Ten equal spacers in each laboratory instrument, 1000 a year, keep pairs of plates 69 mm apart: six stand between the base and a shelf, four between a moving stage plate and its sheet-metal hood. M4 screws pass through 4.5 mm holes in the plates and enter both ends on the axis, up to 7 mm deep. Under the hood, a circuit board's edge lies 7 mm from the axis and the plate's edges 8 mm; a press pushes the shelf down with 370 N, of which the most heavily loaded spacer takes about 103 N, in dry indoor air.

Both pairs of plates have the same distance, so one spacer does for all ten places. It is a round piece of 6061-T6 aluminium, turned and anodised.

The diameter is 12 mm. It stays 1 mm clear of the circuit board, and the ends still give each plate a broad ring to stand on. Inside the chamfer and around the plate's 4.5 mm hole that ring has π/4 × (11² - 4.5²) = 79 mm², so 103 N gives about 1.3 MPa. Strength therefore decides nothing here; a square seat does, and turned ends provide it.

Each end has an M4 thread 9 mm deep. The longest screw enters 7 mm, so it clamps the plate before it runs out of thread. The hole is drilled about 2 mm deeper to give the tap room. Chamfers of 0.5 mm take the burr off the ends, which would otherwise hold the plates off their seats.

The part in OpenSCAD (millimetres):

```openscad
// Pillar.

$fn = 96;

PILLAR_L = 69;
PILLAR_D = 12;
CHAMFER = 0.5;
M4 = 4;
PITCH = 0.7;
THREAD_L = 9;
eps = 0.01;

// A hole down from the origin.
module hole(d, depth) {
    translate([0, 0, -depth])
        cylinder(d = d, h = depth + eps);
}

// Blind threads, drilled three pitches deeper.
module tapped(d, pitch, depth) {
    hole(d, depth);
    hole(d - pitch, depth + 3 * pitch);
}

module pillar() {
    difference() {
        hull() {
            cylinder(d = PILLAR_D - 2 * CHAMFER, h = PILLAR_L);
            translate([0, 0, CHAMFER])
                cylinder(d = PILLAR_D, h = PILLAR_L - 2 * CHAMFER);
        }
        translate([0, 0, PILLAR_L])
            tapped(M4, PITCH, THREAD_L);
        rotate([180, 0, 0])
            tapped(M4, PITCH, THREAD_L);
    }
}

pillar();
```
